Sheets on our laser cutter rest on a row of upright slats, 50 apart, which the beam slowly destroys. Design the slat.

Heights are from the sheet's underside, widths from the table's centreline. Four combs hold each slat, at 104 and 675 on both sides, in slots 3.4 wide whose bottoms lie 55 down; the combs' top edges are 35 down. The table's side bars leave 690 either side. The sheet is up to 1250 wide and 20 thick, and weighs up to 5000 N; when it is set down badly, one slat takes all of it. It should touch as little metal as possible, and neighbouring slats should not touch it in line. The height sensor's signal returns through slat and comb. Changed by hand, without tools. 11,600 a year, and many spares.

This is a consumable, so it is one flat laser-cut blank of 3 mm S235, 1376 x 55, with no bend and no fixing. It drops into the slots with 0.4 of play and 2 at each end. Blackening, unlike paint, is thin enough to leave contact at the combs.

The top edge has 68 teeth at 20 pitch, 16 deep, with tips 1.5 wide. The row of teeth is shifted 5 off the middle. Turn every other slat end for end and its tips move by 10, half a pitch, so one part gives the stagger.

Below the teeth 39 mm remain. With a whole sheet on one slat, 4.0 N/mm over the 571 span gives 163 Nm. Divided by 3 × 39²/6 = 760 mm³ that is 214 N/mm², about nine tenths of yield: a new slat holds, with little to spare. A worn one does not: where the beam has cut 2 below the roots, 37 mm remain and the same load gives 238 N/mm², past yield. So before whole sheets of 20 are loaded, every slat that is cut below its roots must be changed.

CAD program (FreeCAD, mm):

```python
"""Slat. Its teeth lie a quarter pitch off the middle, so that every other slat, turned round, staggers them."""

import FreeCAD as App
import Part
from FreeCAD import Vector


def spaced(count, pitch, middle=0):
    return [middle + pitch * (k - (count - 1) / 2) for k in range(count)]


SLAT_L = 1376
SLAT_T = 3
TEETH = 68
TOOTH_PITCH = 20
TOOTH_H = 16
SLAT_H = 55

root, flank = -TOOTH_H, TOOTH_PITCH / 2
tips = spaced(TEETH, TOOTH_PITCH, TOOTH_PITCH / 4)
teeth = [p for x in tips for p in ((x - flank, root), (x - 0.75, 0), (x + 0.75, 0))]
outline = [(-SLAT_L / 2, -SLAT_H), (-SLAT_L / 2, root), *teeth, (tips[-1] + flank, root), (SLAT_L / 2, root), (SLAT_L / 2, -SLAT_H)]
points = [Vector(x, -SLAT_T / 2, z) for x, z in outline]
slat = Part.Face(Part.makePolygon(points + points[:1])).extrude(Vector(0, SLAT_T, 0))

result = slat
Part.show(result)
```
